Under a toy robot, a door closes the bay of two C cells and must open only with a tool. With x left, y aft and z up from the floor under the neck, the chassis underside lies at z 7.5 and its floor is 1.8 thick; the bay opening spans x ±53.5 and y -0.6 to 26.6, with a finger notch 22 wide running on to y 36.6, two slots 16.6 wide at x ±36 run from y -10 to -4, an M3 screw enters at (0, 41.5), and a rim bounds the door at x ±56.4, at y 28.3 and, behind the notch, at y 46.4. The cells, 26.2 across and 134 g together, rest on the door with their axis at y 13, and in a fall of 0.85 m they bring 1.1 J onto it; 100,000 doors are needed a year.

Only one edge needs a fastener if the other hooks in, so a single screw makes the tool necessary. The door is moulded in ABS, 1.8 thick, and laps the bay by 1.3 at front and back.

Two hooks, 16 wide, pass through the chassis slots. Their toes are 1.5 thick and reach 2.8 beyond the slots' front edges, with 0.1 of room over the floor. The door tilts in, slides forward and swings shut. The mould's cavity reaches up under the toes, so no side action is needed.

Ribs 1.4 thick stiffen the plate against the falling cells. They stand in the corners beside the round cells, where there is room for heights of 4 and 5.5, and two more run into the finger notch.

A tongue 24.6 wide covers that notch and carries the 3.4 hole for the screw.

The model, in CadQuery:

```python
"""Battery door."""

import cadquery as cq

SIDES = (1, -1)
DRAFT = 0.6
THIN = 1.5  # thickness of the hooks' toes
FLOOR_Z, FLOOR_TOP = 7.5, 9.3
CELL_L = 50
BAY_Y = 13
BAY_X = 53.5
BAY_W = 27.2
FINGER_W = 22
FINGER_Y = 36.6
DOOR_T, DOOR_LAP, DOOR_RIB, DOOR_RIBS_H, HOOK_X, HOOK_Y, HOOK_W, HOOK_TOE, HOOK_POST = 1.8, 1.3, 1.4, (4, 5.5), 36, -10, 16, 2.8, (0.4, 2)
DOOR_SCREW_Y = 41.5
DOOR_SCREW_CLEAR = 3.4


def block(xs, ys, zs):
    """A rib or pocket between these limits at its root, that narrows upwards."""
    (x0, x1), (y0, y1), (z0, z1) = sorted(xs), sorted(ys), sorted(zs)
    return (
        cq.Workplane("XY", origin=((x0 + x1) / 2, (y0 + y1) / 2, z0))
        .rect(x1 - x0, y1 - y0)
        .extrude(z1 - z0, taper=DRAFT)
    )


def about(middle, width):
    return middle - width / 2, middle + width / 2


under, (front, back), rib = FLOOR_Z - DOOR_T, (HOOK_Y + y for y in HOOK_POST), BAY_W / 2 - 0.4 - DOOR_RIB / 2

finger_l = DOOR_SCREW_Y + 4.5 - BAY_Y
finger = (
    cq.Workplane("XY", origin=(0, BAY_Y + finger_l / 2, under))
    .rect(FINGER_W + 2 * DOOR_LAP, finger_l)
    .extrude(DOOR_T)
)
door = (
    cq.Workplane("XY", origin=(0, BAY_Y, under))
    .rect(2 * (BAY_X + 2.5), BAY_W + 2 * DOOR_LAP)
    .extrude(DOOR_T)
    .union(finger)
    .edges("|Z")
    .fillet(2.5)
)

for side, height in zip((-1, 1), DOOR_RIBS_H):  # ribs in the corners beside the cells, and into the finger notch
    door = door.union(block(about(0, 2 * CELL_L), about(BAY_Y + side * rib, DOOR_RIB), (FLOOR_Z, FLOOR_Z + height)))
    door = door.union(
        block(about(side * (FINGER_W / 2 - 1.2), DOOR_RIB), (BAY_Y + rib, FINGER_Y - 0.6), (FLOOR_Z, FLOOR_Z + DOOR_RIBS_H[1]))
    )

for side in SIDES:
    across = about(side * HOOK_X, HOOK_W)
    door = (
        door.union(block(across, (front, 0), (under, FLOOR_Z)))
        .union(block(across, (HOOK_Y - HOOK_TOE, back), (under, FLOOR_TOP + 0.1 + THIN)))  # hook
        .cut(block(about(side * HOOK_X, HOOK_W + 1), (front - 2 * HOOK_TOE, front), (under, FLOOR_TOP + 0.1)))
    )

door = door.cut(
    cq.Workplane("XY", origin=(0, DOOR_SCREW_Y, under)).circle(DOOR_SCREW_CLEAR / 2).extrude(DOOR_T)
)

result = door
```
